The control box of a welding machine needs its outer cover, 400 a year.

The box's other half is a steel U, 243 mm long from front panel to rear panel, 197 mm high and 98.5 mm deep. It is open at the outer side, top and bottom. Lips along its open side stop 3 mm short of its top and bottom, and carry four M4 nuts in a rectangle 219 mm long and 150 mm high, centred on the box.

Spatter falls from above, and the front panel has switches and a knob that stand out up to 27 mm. Shelter them, but let the user see and reach them. Work turns 35 mm in front of the panel, so stay behind that.

Mains wiring is inside: the cover needs an M4 press-in earth stud of its own, and should come off with a screwdriver.

One folded sheet closes all three open sides: an outer wall with top and floor, 201.2 mm high and 100 mm deep. It is 1.5 mm DC01, laser-cut and painted. Top and floor each clear the U by 0.6 mm, so the cover slides on over it.

The top runs 23 mm past the front panel as a visor, which leaves 12 mm to the turning work. It shields most of the controls' length; lever tips stand out a little further. The outer wall's front edge slopes from the visor's tip back to the panel at the bottom, so it braces the visor and leaves the lower controls open to the hand. The visor's free corner has a 4 mm radius.

Four 5 mm holes take the M4 screws with some play for folding errors. A 4 mm hole in the wall takes the earth stud. Round it the wall's inner face is kept free of paint, so that the earth wire bonds to the sheet.

CAD program (build123d, mm):

```python
"""Box hood. Outer wall, at z = 0 and on the left as one faces the panel, with top and floor; the top runs forward as a visor over the panel.

It lies on its outer wall: x runs to the rear, y up and z into the box, from the middle of the U's length and height.
"""

from build123d import *

SHEET, SHEET_R = 1.5, 1.5
BOX_W = 100
BOX_L = 243
BOX_H = 197
HOOD_GAP = 0.6
VISOR = 22
VISOR_R = 4
HOOD_SCREW_IN, HOOD_SCREW_Z, HOOD_HOLE, HOOD_EARTH = 12, 75, 5, (60, -45)
STUD_HOLE = 4


def through(points, d, plane=Plane.XY):
    with BuildSketch(plane) as holes:
        with Locations(*points):
            Circle(d / 2)
    return holes.sketch


def channel(plane, width, height, wall, radius, lip=0):
    """Section of bent sheet that lies on its back, with or without lips turned inward."""
    tall = height if lip else height + 2 * (wall + radius)
    with BuildSketch(plane) as section:
        with Locations((0, tall / 2)):
            RectangleRounded(width, tall, radius + wall)
            RectangleRounded(width - 2 * wall, tall - 2 * wall, radius, mode=Mode.SUBTRACT)
        with Locations((0, height - wall * bool(lip))):
            Rectangle(width - 2 * lip, tall, align=(Align.CENTER, Align.MIN), mode=Mode.SUBTRACT)
    return section.sketch


HOOD_H = BOX_H + 2 * (SHEET + HOOD_GAP)
HOOD_SCREWS = [(a * (BOX_L / 2 - HOOD_SCREW_IN), b * HOOD_SCREW_Z) for a in (-1, 1) for b in (-1, 1)]
HOOD_FLAT = HOOD_H / 2 - SHEET - SHEET_R
HOOD_FRONT = -BOX_L / 2 - 1

with BuildPart() as hood:
    extrude(channel(Plane.YZ, HOOD_H, BOX_W, SHEET, SHEET_R), BOX_L, both=True)
    with BuildSketch():
        Polygon(
            (BOX_L / 2, -HOOD_H), (BOX_L / 2, HOOD_H), (HOOD_FRONT - VISOR, HOOD_H), (HOOD_FRONT - VISOR, HOOD_FLAT),
            (HOOD_FRONT, -HOOD_FLAT), (HOOD_FRONT, -HOOD_H), align=None,
        )
    extrude(amount=BOX_W, mode=Mode.INTERSECT)
    fillet(hood.edges().filter_by(Axis.Y).group_by(Axis.Z)[-1].sort_by(Axis.X)[0], VISOR_R)
    extrude(through(HOOD_SCREWS, HOOD_HOLE), SHEET, mode=Mode.SUBTRACT)
    extrude(through([HOOD_EARTH], STUD_HOLE), SHEET, mode=Mode.SUBTRACT)

result = hood.part
```
